This ring holds the quartz discharge chamber of an ion source, in vacuum. Heights count forward from the front ends of four posts; places are in mm from the axis.

- Posts: radius 172.4, at 48.7° and every 90°. Each has a shoulder screw, 8 in diameter and 10 long, whose three disc springs take up 2.
- The ring reaches 350 °C; the posts' feet stay near 20 °C.
- Chamber: put in from the front. Its 280 rim lies at 1.8 to 6.8 and may move 1.2 forward. At 0° the rim has a groove of radius 5, centred on radius 140, to stop it turning.
- Six leaf springs behind: M4 screws at radius 164, from 30°. They push back with 80 N together.
- Retainer in front: six M4 screws at radius 147, from 0°.
- Insulator pairs at (±170, 0), (182.3, -25.2) and (-171, 28): 7.6 shanks, 3.5 long from each face, with 14 heads.
- Shroud: inner radius 203.5.
- 40 a year.

A flat ring can do all of this, so I laser cut it from 8 mm 304L sheet, then drill and tap it.

**Thickness.** The 10 mm shoulder less 2 mm of springs leaves 8. That also holds both 3.5 mm insulator shanks, and puts the retainer 1.2 mm ahead of the rim.

**Growth.** At the posts the hot ring grows 172 × 17×10⁻⁶ × 330 = 1.0 mm. Round holes would make it bend the posts. The holes are radial slots, 8.4 mm wide, with 1.5 mm of travel each way.

**Bore.** 282 mm passes the rim with 1 mm all round. A tongue of 4 mm radius stands into the rim's groove with about 1 mm of play, so it aligns the quartz without gripping it.

**Outside.** The outermost insulator head reaches a radius of 191 mm. At 390 mm across, the ring seats it fully and stays 8.5 mm from the shroud.

The M4 threads go right through and trap no gas.

The part in build123d (millimetres):

```python
"""Chamber spacer."""

from math import cos, radians, sin
from build123d import *

BUSH_HOLE_D = 8
TONGUE_R = 4
SPACER_D = 390
SPACER_BORE = 282
SPACER_T = 8
SPACER_SLOT_W, SPACER_TRAVEL = 8.4, 3  # radial slots: the hot spacer grows without bending the posts
RETAINER_SCREW_R = 147
FINGERS = 6
FINGER_R = 164
POSTS = 4
POST_W = 16
POST_R = 172
COMB_T = 6
LEAD_R = 170
CONTACT_PITCH = 28  # from each insulator pair at (±170, 0) to the second pair beside it
CONTACT_TURNS = (116, 92)  # way from the second pair to the first, in degrees from the outward radius


def angles(count, start=0):
    return [start + 360 * i / count for i in range(count)]


def circle(radius, count, start=0):
    return [(radius * cos(radians(a)), radius * sin(radians(a))) for a in angles(count, start)]


RETAINER_SCREWS = circle(RETAINER_SCREW_R, FINGERS)
FINGER_SCREWS = circle(FINGER_R, FINGERS, 180 / FINGERS)
POST_ANGLES = angles(POSTS, 180 / POSTS)
POST_PLACES = [Rot(Z=a) * Pos(POST_R, (POST_W + COMB_T) / 2) for a in POST_ANGLES]
POST_SCREWS = [(p.position.X, p.position.Y) for p in POST_PLACES]
LEAD_POSTS = circle(LEAD_R, 2)
CONTACT_PLACES = [Rot(Z=a) * Pos(LEAD_R, 0) * Rot(Z=turn) for a, turn in zip(angles(2), CONTACT_TURNS)]
CONTACT_SCREWS = [tuple((p * Pos(-CONTACT_PITCH, 0)).position)[:2] for p in CONTACT_PLACES]
CONTACT_STUDS = LEAD_POSTS + CONTACT_SCREWS


def spokes(points, z=0):
    """A place at each point, with its x pointing away from the axis."""
    return [Plane((x, y, z), x_dir=(x, y, 0), z_dir=(0, 0, 1)).location for x, y in points]


def ring(outside, bore, height):
    with BuildPart() as blank:
        with BuildSketch():
            Circle(outside / 2)
            Circle(bore / 2, mode=Mode.SUBTRACT)
        extrude(amount=height)
    return blank.part


def rod(diameter, height):
    with BuildPart() as blank:
        with BuildSketch():
            Circle(diameter / 2)
        extrude(amount=height)
    return blank.part


with BuildPart() as spacer:
    add(ring(SPACER_D, SPACER_BORE, SPACER_T))
    with Locations((SPACER_BORE / 2, 0)):
        add(rod(2 * TONGUE_R, SPACER_T))
    with BuildSketch():
        with Locations(spokes(POST_SCREWS)):
            SlotCenterToCenter(SPACER_TRAVEL, SPACER_SLOT_W)
    extrude(amount=SPACER_T, mode=Mode.SUBTRACT)
    with Locations(CONTACT_STUDS):
        Hole(BUSH_HOLE_D / 2)
    with Locations(RETAINER_SCREWS + FINGER_SCREWS):
        Hole(4 / 2)  # M4

result = spacer.part
```
